Five joints of a prosthetic hand, four in the fingers and one in the thumb, each turn on one of these pins. The two plastic lugs of a joint lie side by side. Distances run along the pin from the first lug's outer face.

- The first lug turns on the pin. Its bore is 3.5 mm and ends at 8.25 mm in the fingers, 7.25 mm in the thumb. A recess 4.2 mm across and 1.2 mm deep opens the bore.
- The second lug is fixed to the pin. Its bore is 3.0 mm, from 8.55 to 14.25 mm in the fingers and from 7.55 to 14.5 mm in the thumb.
- The pin goes in from the first lug's side, and nothing may stand out.
- Load: about 70 N across the joint.
- Sweat and drips, no lubrication.
- One pin for both kinds of joint, 250 a year.

The pin has to turn in one lug and sit tight in the next, and it enters through the loose one. So it is stepped. A journal of 3.47 mm runs in the 3.5 mm bore, and a shank of 3.02 mm passes that bore freely and presses into the 3.0 mm one.

A plain shank would hold only by its press of 0.02 mm, which slackens as the plastic creeps, so the pin could turn in the second lug or work its way out. The last 4 mm of the shank therefore have a knurl 3.15 mm across, which bites 0.15 mm over the bore's size and still passes the 3.5 mm bore. It lies from 10 to 14 mm, inside the second lug of both kinds of joint.

The thumb sets where the step lies. The journal ends 7.4 mm from the outer face, just before the thumb's second lug at 7.55 mm, and the same pin then suits the fingers.

The head is 4 mm across and 1.2 mm thick, which fills the recess flush and stops the pin at its depth. At 14 mm long, the other end stays inside the second lug. A 0.3 mm chamfer leads it in.

The pins are made of stainless steel 316. 303 turns well, but its sulphur lets salt sweat pit it, and a pitted journal wears the plastic bore. 316 turns more slowly and stands sweat.

70 N gives 10 MPa of shear in the shank. Bending gives more, as the lugs lie side by side: from the journal's middle, at 4.3 mm, to the fingers' second lug, at 8.55 mm, the lever is 4.25 mm, and 70 × 4.25 = 300 N·mm gives about 110 MPa. 316 yields at about 200 MPa, so the size still comes from the bores and not from strength.

The part in CadQuery (millimetres):

```python
"""Hinge pin, of stainless steel 316."""

import cadquery as cq

RUNS = 0.03
PIN_OVER = 0.02
SHANK_KNURL, KNURL_OVER = 4, 0.15  # the knurl that grips the second lug: its length, and how far it is over size
HINGE_PIN = (3, 4, 14, 6.2)
PIN_HEAD = 1.2
PIN_EDGE = 0.3
JOURNAL_OVER = 0.5 - RUNS  # the journal's bore is the next reamer's size, 3.5, so that the shank's knurl passes it


def headed_pin(shank, head, length, journal):
    return (
        cq.Workplane("XY")
        .circle(head / 2)
        .extrude(PIN_HEAD)
        .faces(">Z")
        .workplane()
        .circle((shank + JOURNAL_OVER) / 2)
        .extrude(journal)
        .faces(">Z")
        .workplane()
        .circle((shank + PIN_OVER) / 2)
        .extrude(length - SHANK_KNURL - PIN_HEAD - journal)
        # the knurl, drawn as a cylinder over its crests
        .faces(">Z")
        .workplane()
        .circle((shank + KNURL_OVER) / 2)
        .extrude(SHANK_KNURL)
        .faces(">Z")
        .edges()
        .chamfer(PIN_EDGE)
    )


result = headed_pin(*HINGE_PIN)
```
